- Closes the blind end of a hydraulic cylinder at 100 bar and stops its piston; it must come out for service.
- Datum: the barrel's end face. Inside it the barrel has a thread M135 × 2 over 26 mm, then a smooth mouth of 127 from 38 to 66 mm in.
- An O-ring 121 × 3.5 seals in that mouth, 43 in.
- The piston must stop 65 in. It can bear there with 150 kN.
- A nut projects from the piston: 63.5 over its corners, with the rod's tip 46 beyond the piston's face.
- Oil enters through a hole of 9 in the barrel's wall, 60 in, and must reach the whole piston at once.
- Outside the barrel there are 10 mm of room. The workshop's pin spanner has pins of 10 on a circle of 110.
- One per cylinder, 12 a year.

A screwed plug does the job without a flange or bolts. It is turned from S355, with thread, O-ring groove and seat cut in one chucking so that they run true to each other.

The plug reaches 65 into the barrel. Its last 14 mm are necked to 110, which leaves an oil gap in front of the port. The nose takes the piston's 150 kN at about 34 MPa. A slot 12 wide and 6 deep across it lets oil under the whole piston when this is home.

A room 72 wide and 48 deep clears the nut and leaves 2 mm beyond the rod's tip. Behind it 22 mm of steel remain; as a free-edged disc under 100 bar that sees about 33 MPa.

The crown is 140 across and 5 high and stops the plug on the barrel's end. Two blind holes in it fit the pin spanner.

CAD program (build123d, mm):

```python
"""Cylinder base. A plug, screwed in with thread locker. A slot in its nose lets the oil under the whole piston when this is home."""

from math import cos, radians, sin
from build123d import *

CROWN_D = 140
CROWN_H = 5
BORE = 125
GLAND_THREAD = 135
GLAND_THREAD_L = 26
GLAND_RELIEF = (132, 5)
MOUTH_D = 127
GLAND_L = 65
GLAND_NOSE_D = 110
GLAND_NOSE_L = 14
SPANNER_PCD, SPANNER_HOLE_D = 110, 10  # one pin spanner fits base and gland, the similar plug round the rod at the barrel's other end
SPANNER_HOLE_DEPTH = 8
GLAND_RING_Z = 43
GLAND_RING_GROOVE = (121.4, 4.8)
NUT_ROOM_D, NUT_ROOM_H, OIL_SLOT_W, OIL_SLOT_DEPTH = 72, 48, 12, 6
DOWN = (Align.CENTER, Align.CENTER, Align.MAX)


def section(*corners):
    """Half section of a turned piece, from corners (diameter, z) or (diameter, z, radius)."""
    with BuildSketch(Plane.XZ) as half:
        Polygon(*[(d / 2, z) for d, z, *_ in corners], align=None)
        for d, z, radius in [corner for corner in corners if len(corner) == 3]:
            fillet(half.vertices().sort_by_distance((d / 2, z, 0))[0], radius)
    return half.sketch


def band(bore, outside, z, width):
    """Half section of a plain ring or groove."""
    return section((bore, z), (outside, z), (outside, z + width), (bore, z + width))


def circle_of(pcd, count, start=0):
    """Places on a bolt circle."""
    turns = [radians(start + k * 360 / count) for k in range(count)]
    return [(pcd / 2 * cos(a), pcd / 2 * sin(a)) for a in turns]


def drilled(d, depth):
    """A blind hole, from z = 0 down, with the drill's point."""
    with BuildPart() as hole:
        revolve(section((0, 0), (0, -depth - 0.3 * d), (d, -depth), (d, 0)), Axis.Z)
    return hole.part


BASE_HOLES = circle_of(SPANNER_PCD, 2, 90)
GLAND_GROOVES = [(*GLAND_RELIEF, 0), (*GLAND_RING_GROOVE, GLAND_RING_Z - GLAND_RING_GROOVE[1] / 2)]


def plug_corners():
    """What base and gland have in the barrel's mouth: thread, seat of the O-ring, and a nose that stops the piston."""
    seat, nose_z = MOUTH_D - 0.1, GLAND_L - GLAND_NOSE_L
    return [(GLAND_THREAD, 0), (GLAND_THREAD, GLAND_THREAD_L - 1.5), (GLAND_THREAD - 3, GLAND_THREAD_L), (seat, GLAND_THREAD_L),
            (seat, nose_z - 2), (seat - 1.5, nose_z), (GLAND_NOSE_D, nose_z), (GLAND_NOSE_D, GLAND_L - 1), (GLAND_NOSE_D - 2, GLAND_L)]


def base_blank():
    with BuildPart() as blank:
        revolve(section((0, -CROWN_H), (CROWN_D - 1, -CROWN_H), (CROWN_D, 0.5 - CROWN_H), (CROWN_D, 0), *plug_corners(),
                        (NUT_ROOM_D + 2, GLAND_L), (NUT_ROOM_D, GLAND_L - 1), (NUT_ROOM_D, GLAND_L - NUT_ROOM_H, 2), (0, GLAND_L - NUT_ROOM_H)), Axis.Z)
        for floor, width, z in GLAND_GROOVES:
            revolve(band(floor, CROWN_D, z, width), Axis.Z, mode=Mode.SUBTRACT)
    return blank.part


blank, spanner_hole = base_blank(), drilled(SPANNER_HOLE_D, SPANNER_HOLE_DEPTH)
with BuildPart() as base:
    add(blank)
    with Locations((0, 0, GLAND_L)):
        Box(OIL_SLOT_W, BORE, OIL_SLOT_DEPTH, align=DOWN, mode=Mode.SUBTRACT)
    with Locations(*[Location((x, y, -CROWN_H), (180, 0, 0)) for x, y in BASE_HOLES]):
        add(spanner_hole, mode=Mode.SUBTRACT)

result = base.part
```
